Insulates one coil side from the steel of a motor's stator; 90,000 are needed a year.
- Slot, measured from the motor's axis: from 21 to 32.2 mm, flanks parallel to 3.6 mm teeth at 20° pitch, bottom rounded to 3.2 mm radius, 25 mm long.
- The coil goes in through the mouth at the inner end. A separate channel-shaped wedge then closes it, with legs running from 21 to 24.8 mm inside the liner.
- The wires bend away beyond the ends of the steel and must not touch its edges.
- Test voltage to the steel 1460 V; winding up to 130 °C.
- Every tenth of a millimetre taken from the slot costs copper.

Polyester film is thin, tough and good for 130 °C. At 0.25 mm it withstands several times the test voltage, so handling damage sets the thickness more than the volts do. The blank is a plain rectangle, cut on a steel-rule die and folded hot over a round form to the slot's shape.

The liner is a U, open toward the mouth so that the coil can enter. Its legs stop at 21.3 mm, just short of the slot's inner end. The wedge's legs lap them by 3.5 mm, so no straight path leads from wire to steel.

It is 31 mm long and stands 3 mm out at each end. That keeps the wires off the sharp edge of the stack and gives 3 mm of surface between copper and steel.

The part in build123d (millimetres):

```python
"""Slot liner."""

import math
from build123d import *

STACK_L = 25
SLOTS = 18
TOOTH_W = 3.6
SLOT_TOP = 21
SLOT_BOTTOM = 32.2
SLOT_CENTRE = (SLOT_BOTTOM + TOOTH_W / 2) / (1 + math.sin(math.pi / SLOTS))  # of its round bottom
SLOT_R = SLOT_BOTTOM - SLOT_CENTRE
LINER_T = 0.25
LINER_CUFF = 3
LINER_TOP = 21.3
LINER_L = STACK_L + 2 * LINER_CUFF


def slope(angle):
    return math.tan(math.radians(angle))


def slot_half_width(x, inset=0):
    """Half the width of a slot at a distance from the axis: its flanks are those of parallel teeth."""
    return x * slope(180 / SLOTS) - (TOOTH_W / 2 + inset) / math.cos(math.pi / SLOTS)


def slot_corners(top, bottom, inset):
    return [(x, way * slot_half_width(x, inset)) for x, way in ((bottom, 1), (top, 1), (top, -1), (bottom, -1))]


def slot_section(top, inset=0):
    points = slot_corners(top, SLOT_CENTRE - (SLOT_R - inset) * math.sin(math.pi / SLOTS), inset)
    with BuildSketch() as slot:
        with BuildLine():
            Polyline(*points)
            ThreePointArc(points[-1], (SLOT_BOTTOM - inset, 0), points[0])
        make_face()
    return slot.sketch


with BuildPart() as liner:
    with BuildSketch():
        add(slot_section(LINER_TOP))
        add(slot_section(SLOT_TOP, LINER_T), mode=Mode.SUBTRACT)
    extrude(amount=LINER_L)

result = liner.part
```
